The lid on top of a robot's lifting column rises with the arm and closes the hole in the vehicle's cover when the lift is down. Fifty a year.

Coordinates are from the arm's axis. The lid rests on the column's two side plates (x = ±94 to ±109, y = ±90), which have M5 threads at x = ±101.5, y = ±55. The arm's round foot, 109 mm in diameter, passes through the lid, and a 118 mm rubber ring on it seals from above. The hole to be covered spans x = ±115 and y = −170 to +99, with corners of 7 mm radius; between y = ±14 it widens to x = ±128. Four cover screws at x = ±144, y = −230 and +70 should be covered too. The flat they stand on ends at x = ±228, y = −350 and +150.

The lift's screw ends under the lid at y = −130, with a 6 mm hexagon socket for winding by hand. A 4 mm safety pad is bonded below. Someone may lean on the edge with 100 N. Water drips from above.

It is a flat roof with a long overhang. I laser-cut it from 5 mm 6061, countersink it and powder coat it.

The outline is 320 by 424 mm, from y = −312 to +112, with the corners cut off. That covers the hole and all four screws, and stays on the flat.

The worst lean is at the far edge, 222 mm beyond the side plates: 100 × 222 / (320 × 5² / 6) = 17 MPa, so 5 mm is strong enough. It also gives depth for the heads of the four M5 screws, which lie flush.

The foot's hole is 110 mm. That leaves 0.5 mm all round, and the 118 mm ring still finds 4 mm of lid to press on. A 10 mm hole above the lift's screw lets a long hexagon key in; a rubber plug closes it otherwise.

The part in build123d (millimetres):

```python
"""Lift lid. The origin is the middle of its underside; the arm's axis stands at y = ARM_Y, and only LID_SCREWS are measured from that axis."""

import math
from collections import namedtuple
from functools import cache
from build123d import *

LID_T = 5
LID_HALF_W = 160
LID_HALF_L = 212
LID_CORNER = (64, 48)
WINDING_HOLE = 10
ARM_Y = 100
CHEEK_X = 94
CHEEK_T = 15
LID_SCREWS = (-55, 55)
SCREW_Y = -30
Coupling = namedtuple("Coupling", "name outside seat spigot deep band screws m length at")
WIDE = Coupling("Wide", outside=111, seat=107, spigot=98, deep=10, band=9.5, screws=12, m=3, length=10, at=3.9)
CLEAR = {2: 2.4, 3: 3.4, 4: 4.5, 5: 5.5, 6: 6.6, 8: 9}
SUNK_HEAD = 2.24  # ISO 10642 head, in diameters
UP = (0, 0, 1)


def aim(point, way, x=None):
    """A place whose z points along way: out of a hole, or toward a screw's head."""
    return Location(Plane(origin=point, z_dir=way, x_dir=x))


def spots(points, z, way=UP):
    return [aim((x, y, z), way) for x, y in points]


def chamfered(points):
    """An outline in which a third number breaks that corner by so much."""
    out = []
    for before, here, after in zip([points[-1], *points], points, [*points[1:], points[0]]):
        if len(here) == 2:
            out.append(here)
            continue
        for other in (before, after):
            share = here[2] / math.dist(here[:2], other[:2])
            out.append((here[0] + (other[0] - here[0]) * share, here[1] + (other[1] - here[1]) * share))
    return out


def outline(points, plane=Plane.XY, radius=0):
    with BuildSketch(plane) as sketch:
        with BuildLine():
            Polyline(*chamfered(points), close=True)
        make_face()
        if radius:
            fillet(sketch.vertices(), radius)
    return sketch.sketch


def turned(profile):
    """The solid of a half section of radii and heights."""
    with BuildPart() as part:
        revolve(outline(profile, Plane.XZ), Axis.Z)
    return part.part


@cache
def countersunk(m, deep, below=0):
    head, r = SUNK_HEAD * m / 2 + below, CLEAR[m] / 2
    return turned([(0, 0), (head, 0), (r, r - head), (r, -deep), (0, -deep)])


def drill(tool, places):
    with Locations(*places):
        add(tool, mode=Mode.SUBTRACT)


def holes(d, points):
    with Locations(*points):
        Circle(d / 2, mode=Mode.SUBTRACT)


def mirrored(half):
    """An outline that is the same on both sides of x = 0."""
    return half + [(-p[0], *p[1:]) for p in reversed(half)]


def octagon(half_w, half_l, corner):
    x, y = corner
    return mirrored([(half_w - x, -half_l), (half_w, y - half_l), (half_w, half_l - y), (half_w - x, half_l)])


LID_HOLES = [(side * (CHEEK_X + CHEEK_T / 2), ARM_Y + y) for side in (-1, 1) for y in LID_SCREWS]

with BuildPart() as lid:
    with BuildSketch():
        add(outline(octagon(LID_HALF_W, LID_HALF_L, LID_CORNER), radius=5))
        holes(WIDE.outside - 1, [(0, ARM_Y)])
        holes(WINDING_HOLE, [(0, SCREW_Y)])
    extrude(amount=LID_T)
    drill(countersunk(5, LID_T), spots(LID_HOLES, LID_T))

result = lid.part
```
